The rod of a robot's spring balancer pulls with 4.7 to 12 kN, changing at every pick over two shifts. Zero is the face of the rod end that it screws into, at the outer end. That has an M24 × 2 thread, 46 deep. At the inner end a spring plate bears on the rod at 540.5 from zero. The plate's hole is 20.5 and its web 16 thick, and behind it goes an M20 self-locking nut, 24 high. In between, the rod slides in two 30 mm bronze bushes and a wiper. At the end of the stroke the housing's nose comes within 48 of zero, and the bushes stay over 60 from the plate's face. It must be possible to hold the rod while the rod end is tightened. Splashes reach the outer end. 300 a year.

Bushes and wiper want a hard, smooth, rustproof surface of 30 mm. Ground and chromed shafting is sold like that, so I saw it to length and touch only its ends.

The shoulders are 540.5 mm apart. The inner end is turned to 20 mm and threaded M20 from 10 mm past the shoulder, still inside the plate's 16 mm web; it ends 4 mm beyond the nut. The outer end has M24 × 2 over 36 mm, behind a 4 mm undercut of 21 mm, so the rod end seats squarely on the shoulder. The weakest section is the M20 thread: 12,000 N / 245 mm² = 49 MPa, a modest level for a load that changes at every pick.

For the spanner there are two flats, 27 mm across and 16 mm long, between 4 and 20 mm from the outer shoulder. In work the nose never comes nearer than 48 mm, so the wiper's lip never meets their edges. It does cross them once, when it is slid on over this end, and square edges could cut it. So the flats' ends are chamfered by 0.3 mm, and emery cloth then smooths all their edges.

The flats also cut through the chrome, as does the turned chamfer beside the rod end, and bare steel would rust there, where splashes reach. So I have both primed and painted by brush. A split collar on the flats holds the rod out while the balancer is hung into the robot, and would scrape paint off. So the painting comes last, once the rod end is tight and that collar is off, and is done again whenever the collar has been back on. The paint goes no further than 25 mm from the shoulder, 23 mm short of the nose at its nearest, so the wiper never runs on it.

The model, in FreeCAD:

```python
"""Balancer rod, along z with its outer end up. The origin is the pivot of the balancer's housing; the brief's zero, the rod end's face, is at z = 387.5 (ROD_TO)."""

import math
import FreeCAD as App
import Part
from FreeCAD import Vector


def polar(radius, angle, centre=(0, 0)):
    return centre[0] + radius * math.cos(math.radians(angle)), centre[1] + radius * math.sin(math.radians(angle))


SHOULDER = (260, 1035)
LOWER_ANGLE = 123
TRUNNION = (-350, 1015)
ROD_LUG_RADIUS, ROD_LUG_ANGLE = 205, 102
ROD_D = 30
ROD_FLATS = (27, 16)  # for a spanner, outside the wiper's reach; painted once the balancer hangs in the robot
FLATS_BREAK = 0.3  # chamfer on the flats' ends, which the wiper's lip crosses when it is slid on
ROD_END = dict(bore=25, ball=31, eye=60, width=22, reach=94, thread=24, pitch=2, shank=34)
SPRING_SEAT = -183
ROD_EYE = polar(ROD_LUG_RADIUS, LOWER_ANGLE + ROD_LUG_ANGLE, SHOULDER)
ROD_REACH = math.dist(TRUNNION, ROD_EYE)


def contour(steps):
    """Corners (radius, 0, height) of a half section given as (diameter, height) or (diameter, height, chamfer)."""
    points, corners = [Vector(s[0] / 2, 0, s[1]) for s in steps], []
    for k, (step, point) in enumerate(zip(steps, points)):
        ends = (points[k - 1], points[(k + 1) % len(points)])
        corners += [point + (end - point) * (step[2] / (end - point).Length) for end in ends] if len(step) > 2 else [point]
    return corners


def turned(steps):
    """A half section revolved about z."""
    corners = contour(steps)
    section = Part.Face(Part.makePolygon(corners + corners[:1]))
    return section.revolve(Vector(0, 0, 0), Vector(0, 0, 1), 360)


NUT_RECESS, PLATE_TOP, ROD_TAIL = (48, 14), 30, 20  # the rod's nut lies inside the springs: across, its floor
ROD_FROM, ROD_TO, ROD_NOSE = SPRING_SEAT + PLATE_TOP, round(ROD_REACH - ROD_END["reach"], 3), 40
ROD_NUT_Z = SPRING_SEAT + NUT_RECESS[1]
ROD_TIP = ROD_NUT_Z - 28
ROD_FLATS_Z = ROD_TO - 4 - ROD_FLATS[1] / 2
BALANCER_ROD = [
    (0, ROD_TIP), (ROD_TAIL, ROD_TIP, 2), (ROD_TAIL, ROD_FROM), (ROD_D, ROD_FROM, 0.5), (ROD_D, ROD_TO, 1), (ROD_END["thread"] - 3, ROD_TO), (ROD_END["thread"] - 3, ROD_TO + 4),
    (ROD_END["thread"], ROD_TO + 4), (ROD_END["thread"], ROD_TO + ROD_NOSE, 1.5), (0, ROD_TO + ROD_NOSE),
]

bar = turned(BALANCER_ROD)
# The flats are what a ring with flared ends takes away outside a slab as thick as the spanner is wide
low, high, over = ROD_FLATS_Z - ROD_FLATS[1] / 2, ROD_FLATS_Z + ROD_FLATS[1] / 2, FLATS_BREAK + 1
ring = turned([(0, low), (ROD_D - 2 * FLATS_BREAK, low), (ROD_D + 2, low - over), (ROD_D + 2, high + over), (ROD_D - 2 * FLATS_BREAK, high), (0, high)])
slab = Part.makeBox(2 * ROD_D, ROD_FLATS[0], 2 * ROD_D, Vector(-ROD_D, -ROD_FLATS[0] / 2, ROD_FLATS_Z - ROD_D))
bar = bar.cut(ring.cut(slab)).removeSplitter()

result = bar
Part.show(result)
```
